- Hand lever that closes a bench vise; it slides through the screw's head and must not fall out.
- Hole: 11.5 mm, through a 20.6 mm round head, with both mouths countersunk at 90° to 14 mm.
- A ridge on the jaw passes 13 mm from the hole's axis, and nothing may touch it.
- Hand pull: up to 250 N at the end, with no lasting bend.
- Torque needed: 27 N m when the grease is poor.
- Overload: the screw yields at about 63 N m, and this part must give way first.
- Handled daily, with oily or damp hands.
- 10,000 a year.

This part has to be strong enough at 250 N and weak enough to save the screw. An 11.1 mm rod (7/16 in) in mild steel S235 does the first, but the second only if its yield is kept low. A full pull bends it with about 27 N m at the head, some 200 MPa against a yield of 235. At that yield it folds completely at about 59 N m on the screw, just before the screw yields. But 235 is only the grade's minimum: at 300 MPa, which is common, the rod would fold at about 75 N m and the screw would go first. So the rod must be ordered as annealed bar with a tested yield of 215 to 245 MPa, which stands a full pull and folds at 61 N m at most.

At 143 mm long, the rod slides 52 mm either way. The middle of the far knob is then 118.5 mm from the axis, which gives 29.6 N m.

Each end swells into a knob, from 12.4 mm at its neck to 14 mm. The neck cannot pass the 11.5 mm hole and comes to rest in the countersunk mouth. The knob's 7 mm radius is well inside the 13 mm allowed. One knob is cold headed and the rod zinc plated; the other is upset once the rod is through the screw.

CAD program (OpenSCAD, mm):

```openscad
// Main handle.

$fn = 96;

IN = 25.4;
CRISP_R = 1;
HANDLE_D = 7 / 16 * IN;
HANDLE_L = 143;
KNOB_L = 10;
KNOB_NECK_D = 12.4;
KNOB_D = 14;
KNOB_END_D = 13;

end = HANDLE_L / 2;
neck = HANDLE_L / 2 - KNOB_L;
arc_steps = 24;

// Centre of the circle through three points
function circle_centre(a, b, c) =
    let (d = 2 * (a.x * (b.y - c.y) + b.x * (c.y - a.y) + c.x * (a.y - b.y)))
    [
        (a * a * (b.y - c.y) + b * b * (c.y - a.y) + c * c * (a.y - b.y)) / d,
        (a * a * (c.x - b.x) + b * b * (a.x - c.x) + c * c * (b.x - a.x)) / d
    ];

// Points on an arc from angle a0 to a1, without the first one
function arc_points(centre, r, a0, a1) = [
    for (i = [1 : arc_steps])
        let (a = a0 + (a1 - a0) * i / arc_steps)
        centre + r * [cos(a), sin(a)]
];

module profile() {
    knob_start = [KNOB_NECK_D / 2, neck];
    knob_c = circle_centre(
        knob_start,
        [KNOB_D / 2, end - KNOB_L / 2],
        [KNOB_END_D / 2, end]
    );
    knob_r = norm(knob_start - knob_c);

    // The crisp fillet touches the knob arc from inside and the end face
    crisp_y = end - CRISP_R;
    crisp_a = asin((crisp_y - knob_c.y) / (knob_r - CRISP_R));
    crisp_c = [knob_c.x + (knob_r - CRISP_R) * cos(crisp_a), crisp_y];
    start_a = atan2(knob_start.y - knob_c.y, knob_start.x - knob_c.x);

    polygon(concat(
        [knob_start],
        arc_points(knob_c, knob_r, start_a, crisp_a),
        arc_points(crisp_c, CRISP_R, crisp_a, 90),
        [
            [0, end],
            [0, 0],
            [HANDLE_D / 2, 0],
            [HANDLE_D / 2, neck]
        ]
    ));
}

module handle() {
    rotate_extrude() {
        profile();
        mirror([0, 1]) profile();
    }
}

handle();
```
